- Hollow pivot of a robot's swinging wrist yoke; a drive shaft runs through it.
- Datum: its seat on the yoke, z toward the wrist's centre; mm.
- Yoke: 70 bore from z 0; six M5 threads on an 82 circle; a recess of 97 diameter outside the seat.
- Wrist housing: bearing 55 x 80 x 13 at z 21.5 to 34.5, and a lip seal for a 60 diameter at z 14 to 21. The pivot enters both from outside and must float endwise, since another bearing locates the yoke.
- Drive shaft: bearings 20 x 37 x 9 at z -9 to 0 and 32.5 to 41.5, on either side of a 25 collar.
- A gear turns from z -11 outward.
- Load: about 6 kN radially on the 55 bearing. Grease inside, grit outside.
- 60 per year.

Every fit here shares one axis, so a turned sleeve suits it. C45 can be hardened locally, which the seal's land needs.

From the yoke inward the outside steps down: a 70 mm pilot, the 60 mm land, a 54.98 mm journal and a 44.5 mm nose. Each step passes freely through the seat before it, so the pivot slides in from outside. The journal is 0.02 mm under its bearing's bore, which lets it float. Land, pilot and journal are ground together.

The 96 mm flange is 9 mm thick. Its six countersunk M5 screws lie flush, 2 mm clear of the gear.

Inside, a 32 mm bore leaves a shoulder behind each 37 mm bearing seat, with 0.1 mm of end play in all. At the yoke the bending stress is 6,000 N x 19 mm / 19,500 mm³ = 6 MPa, so stiffness is ample.

The model, in CadQuery:

```python
"""Wrist trunnion. It also carries the yoke's lower cheek. It slides through the seal into the swing bearing, and floats there, since the reducer's bearings locate the yoke."""

import cadquery as cq

CLEAR = {3: 3.4, 4: 4.5, 5: 5.5, 6: 6.6, 8: 9, 10: 11, 12: 13.5, 16: 17.5}
BEARING_FIT = 0.02
SHIM_T = 0.5


def half_section(points):
    """The section of a round piece from corners (diameter, z) or (diameter, z, chamfer)."""
    flat, out = [cq.Vector(p[0] / 2, p[1]) for p in points], []
    for k, p in enumerate(points):
        if len(p) == 3:
            for n in (k - 1, (k + 1) % len(flat)):
                corner = flat[k] + (flat[n] - flat[k]).normalized() * p[2]
                out.append((corner.x, corner.y))
        else:
            out.append((p[0] / 2, p[1]))
    return out


def turned(points):
    """Revolves a half section about Z."""
    return cq.Workplane("XZ").polyline(half_section(points)).close().revolve(360, (0, 0, 0), (0, 1, 0))


def countersunk(holes, d):
    """For ISO 10642 heads."""
    return holes.cskHole(CLEAR[d], 2.24 * d, 90)


DRUM_LOW = 66
SMALL_BEVEL_HUB = 38  # end of the hub from the apex
TRANSFER_BEARING = (20, 37, 9)
SWING_BEARING = (55, 80, 13)
SWING_SEAL, SLEEVE_NOSE_D = (60, 80, 7), 44.5  # the seal lies outside the swing bearing, and has a dust lip toward the cheek's gap
SWING_SEAT = DRUM_LOW - SWING_SEAL[2] - 0.5
SLEEVE_SEAT, SLEEVE_T, SLEEVE_NOSE = 80, 9, SMALL_BEVEL_HUB + SHIM_T  # two flanged sleeves in the lower cheek carry the shafts of J6
TRUNNION_SLEEVE = (96, 70, (6, 41, 30))  # flange, pilot, holes (count, radius, start angle)


def make_sleeve(sleeve, outside):
    """z counts from its seat into the yoke; the two bearings slide in, and have 0.1 of end play."""
    flange, pilot, (count, radius, start) = sleeve
    bore, width, nose = TRANSFER_BEARING[1] + BEARING_FIT, TRANSFER_BEARING[2], SLEEVE_SEAT - SLEEVE_NOSE
    part = turned([(bore, -SLEEVE_T, 0.5), (flange, -SLEEVE_T, 0.5), (flange, 0, 0.5), (pilot - 0.04, 0), (pilot - 0.04, SLEEVE_T, 1), *outside, (SLEEVE_NOSE_D, nose, 0.5),
                   (bore, nose, 0.5), (bore, nose - width - 0.05), (bore - 5, nose - width - 0.05), (bore - 5, 0.05), (bore, 0.05)])
    return countersunk(part.faces("<Z").workplane(origin=(0, 0, 0)).polarArray(radius, start, 360, count), 5)


TRUNNION_LAND = SLEEVE_SEAT - SWING_SEAT - 0.5
TRUNNION_JOURNAL = (SWING_BEARING[0] - BEARING_FIT, SLEEVE_SEAT - SWING_SEAT + SWING_BEARING[2] + 2)

journal, end = TRUNNION_JOURNAL

result = make_sleeve(TRUNNION_SLEEVE, [(SWING_SEAL[0], SLEEVE_T), (SWING_SEAL[0], TRUNNION_LAND, 0.7), (journal, TRUNNION_LAND), (journal, end, 1), (SLEEVE_NOSE_D, end)])
```
